We need the housing that holds a hip or ankle drive's output bearing and reducer onto a flat gear case, 80 a year. Measure from the gear case's face. The reducer's fixed ring stands on that face, 47 mm across and 16 mm tall. On it sits the outer ring of a crossed roller bearing, 41 mm across and 8 mm tall, and both must be clamped firmly although the stack's height varies by about 0.1 mm. Four round keys of 5 mm sit on the ring's rim, 22.5 degrees off the case's axes; they reach 2.7 mm up from the face and also down into the case, which takes the 90 N m peak torque. M3 screws come up through the case at the corners of a 44 mm square and stand 4.7 mm out of it. A 44 mm output flange turns above, its underside 26.5 mm up, on a 28.5 mm neck. The joint carries about 520 N across its axis. Stay within 60 mm square.

The housing has to pull two rings down onto the case, whatever their exact height. So its flange must never touch the case: ring and bearing reach 24 mm, the housing is 23.8 mm deep below its lip, and the 0.2 mm left open is twice the scatter of the stack.

The lip is 2 mm thick and closes the mouth to 38 mm, which catches the bearing's outer ring by 1.5 mm all round and clears the neck. The front stops 0.5 mm under the turning flange. The bearing seat is bored 0.01 mm under size; below it the bore opens to 47 mm for the reducer.

It is milled from 6061-T6. Both seats are bored from the rear in one setting, so bearing and reducer share an axis. The body is 53.6 mm round, which leaves 3.3 mm of wall. The screws arrive from the case, so the square flange is tapped, with 4.5 mm of thread in use. Half-round notches fit the keys and fix its angle.

The model, in CadQuery:

```python
"""Offset reducer nose. The round reducer housing, with the seats of the output bearing and the pin ring. Its flange stands off the case, so that its screws clamp both.
z = 0 is the outer face of the output flange, the horn; the gear case's face is z = -32."""

import cadquery as cq

EDGE = 0.8  # the chamfer round the front

side = 54  # the square of the case
corner = 3  # its chamfer
screw = 3
horn = (44, 5.5)  # diameter, thickness
nose_length = 32  # the horn's face to the case
flange = 5
tie = 22  # corner screws, from the axis
lip = 2
bearing = (25, 41, 8)  # crossed roller: bore, outside, width
reducer = 47  # outside diameter
ring_key = 5  # the round keys on its rim

RUNNING_GAP = 0.5
BEARING_FIT, CLAMP_GAP = 0.01, 0.3  # the interference of a thin bearing ring; what is left open so that a screw clamps the ring
NOSE_GAP = 0.2  # under the nose's flange
RING_KEY_DEPTH = 3

front = -horn[1] - RUNNING_GAP
bearing_top = front - lip
bearing_foot = bearing_top - bearing[2]
flange_top = flange - nose_length


def round_bar(diameter, z0, z1):
    return cq.Workplane("XY", origin=(0, 0, z0)).circle(diameter / 2).extrude(z1 - z0)


case_face = cq.Workplane("XY", origin=(0, 0, -nose_length))

# Round keys on the pin ring clock the nose, and reach on into the case: they centre the reducer on it and take the torque.
ring_keys = case_face.polarArray(reducer / 2, 22.5, 360, 4).circle(ring_key / 2).extrude(RING_KEY_DEPTH)
corner_holes = case_face.rarray(2 * tie, 2 * tie, 2, 2).circle(screw / 2).extrude(flange)

nose = (
    cq.Workplane("XY", origin=(0, 0, NOSE_GAP - nose_length))
    .rect(side, side)
    .extrude(flange - NOSE_GAP)
    .edges("|Z")
    .chamfer(corner)
    .union(round_bar(side - 0.4, flange_top, front))
    .faces(">Z")
    .edges()
    .chamfer(EDGE)
    .cut(round_bar(bearing[1] - 3, bearing_top, front))
    .cut(round_bar(bearing[1] - BEARING_FIT, bearing_foot, bearing_top))
    .cut(round_bar(reducer, -nose_length, bearing_foot + CLAMP_GAP))
    .cut(ring_keys)
    .cut(corner_holes)
)

result = nose
```
